When a damper's rod enters its cylinder, the displaced oil needs somewhere to go. This ring-shaped piston floats in the space around the cylinder and makes room.

- It slides between an aluminium bore of 42 mm and an aluminium tube of 27 mm outside, and seals on both.
- It goes on over the tube's upper end, where an O-ring that holds the cylinder's pressure stands out to 27.6 mm.
- Free length between its end stops: 24 mm.
- The rod displaces 8.2 cm³ at every full bend. A reserve of 2.4 cm³ is kept for leakage.
- A coil spring, 39 mm outside with 3.5 mm wire, presses on the dry side. With the air shut in there, it keeps the oil at 3 to 6 bar.
- It must follow every step with little friction and not score the bores.
- -10 to 50 °C outside.
- 400 a year.

The ring space has an area of 813 mm². The rod's oil therefore moves the piston 10 mm and the reserve takes 3 mm. Of the 24 mm free length that leaves 11 mm; I make the piston 9 mm long and keep 2 mm spare.

At 6 bar strength hardly matters, but sliding does. Acetal runs on aluminium without scoring it and is light enough to follow each step. It is turned on the bar, with one groove outside and one inside for O-rings of 2 mm cord. Squeeze is only 14%, to keep friction low. Between the two grooves 4 mm of material remains.

The piston's bore is 27.2 mm and its edges are sharp. Pushed over the O-ring at the tube's upper end, it would shave 0.2 mm off that ring all round. A chamfer at the bore's mouth wouldn't save the ring, which would still meet the edges of the inner groove. So the tube comes without its upper ring, and the piston goes on first, over thin tape that covers the empty groove; then the tape comes off and the tube's ring is fitted. In service, too, that ring comes off before the piston does.

Acetal grows more than aluminium, so the piston has 0.2 mm of play on each diameter. Warming from 20 to 50 °C uses 0.11 mm of it at the bore. It would touch near 75 °C, so oil temperature on long descents has to be measured.

The part in CadQuery (millimetres):

```python
"""Compensator. It goes onto the cylinder before the cylinder's upper O-ring, which its sharp bore would shave."""

import cadquery as cq

EDGE = 0.4
BARREL_BORE = 42
CYLINDER_OD = 27
COMPENSATOR_L = 9
RING_INNER = (27, 2)
RING_BARREL = (38, 2)
SLIDING_SQUEEZE, GROOVE_WIDTH = 0.14, 1.4  # as shares of the cord
INNER_GROOVE_D = CYLINDER_OD + 2 * RING_INNER[1] * (1 - SLIDING_SQUEEZE)


def ring_groove(o_ring, bore, z, squeeze):
    """The groove for an O-ring that seals in a bore."""
    cord = o_ring[1]
    root = bore - 2 * cord * (1 - squeeze)
    return (
        cq.Workplane("XY", origin=(0, 0, z - GROOVE_WIDTH * cord / 2))
        .circle(root / 2 + 6)
        .circle(root / 2)
        .extrude(GROOVE_WIDTH * cord)
    )


middle, cord = COMPENSATOR_L / 2, RING_INNER[1]
inner_groove = (
    cq.Workplane("XY", origin=(0, 0, middle - GROOVE_WIDTH * cord / 2))
    .circle(INNER_GROOVE_D / 2)
    .extrude(GROOVE_WIDTH * cord)
)
compensator = (
    cq.Workplane("XY")
    .circle((BARREL_BORE - 0.2) / 2)
    .extrude(COMPENSATOR_L)
    .faces("<Z or >Z")
    .edges()
    .chamfer(EDGE)
    .faces(">Z")
    .workplane()
    .hole(CYLINDER_OD + 0.2)
    .cut(ring_groove(RING_BARREL, BARREL_BORE, middle, SLIDING_SQUEEZE))
    .cut(inner_groove)
)

result = compensator
```
